Customers bolt their grippers to the lower end of our gantry's vertical arm. The arm is mild steel tube, 80 mm square, 4 mm wall, 8 mm corner radius, and this plate closes it.

The gripper side must follow ISO 9409-1-50-4-M6: four M6 on a 50 mm circle at 45° to the tube's sides, a 31.5 mm centring recess, and a 6 mm pin hole on the same circle, on the arm's right. The face has to be square to the guide on the arm's back, because any tilt shows at the end of a long gripper.

Payload is 20 kg. Lifting loads the plate with 280 N. An overrun pushes the payload sideways with 1.6 kN, about 100 mm below the face. Coolant drips from the gripper. 60 a year.

The standard fixes the hole pattern, so what remains is the blank, its thickness and the squareness.

The outline is 80 × 80 mm with 8 mm corners, the same as the tube, so the weld runs round a flush edge. Only on the back does the guide's seat, 54 mm wide and 8 mm thick, end right at the joint; there the weld is a fillet in the corner under the seat. S235 matches the tube. At 12 mm thick, the M6 threads go right through with twice their diameter in engagement, and 6 mm of steel remains behind the 6 mm deep recess.

In an overrun the moment is 1.6 kN × 100 mm = 160 N m. The screws stand in two pairs 35.4 mm apart, so each pulls about 2.3 kN, which suits M6.

A laser cuts the blank with stock on its face. Recess, threads, pin hole and face are milled only after the plate is welded on and the arm is stress-relieved and straight. The arm is then held by its guide's seat, so weld distortion doesn't reach the gripper. A 0.5 mm chamfer leads the gripper's spigot in.

CAD program (CadQuery, mm):

```python
"""Tool plate. Tool face to ISO 9409-1-50-4-M6.

Drawn upside down: the tool face looks up (+Z), the arm's right is +X and its back is -Y.
"""

import cadquery as cq

LEAD_IN = 0.5
RAM, RAM_R = 80, 8
TOOL_T = 12
TOOL_PCD, TOOL_PIN = 50, 6  # ISO 9409-1-50-4-M6
TOOL_RECESS, TOOL_RECESS_L = 31.5, 6
TOOL_SCREWS = TOOL_PCD / 2**0.5  # side of the square of screws

part = (
    cq.Workplane("XY")
    .box(RAM, RAM, TOOL_T, centered=(True, True, False))
    .edges("|Z")
    .fillet(RAM_R)
)

# Recess with its lead-in
part = (
    part.faces(">Z")
    .workplane(origin=(0, 0, TOOL_T))
    .hole(TOOL_RECESS, TOOL_RECESS_L)
    .faces(">Z")
    .edges(cq.selectors.RadiusNthSelector(-1))
    .chamfer(LEAD_IN)
)

# Screws and pin
part = (
    part.faces(">Z")
    .workplane(origin=(0, 0, TOOL_T))
    .rarray(TOOL_SCREWS, TOOL_SCREWS, 2, 2)
    .hole(6)
    .faces(">Z")
    .workplane(origin=(0, 0, TOOL_T))
    .pushPoints([(TOOL_PCD / 2, 0)])
    .hole(TOOL_PIN)
)

result = part
```
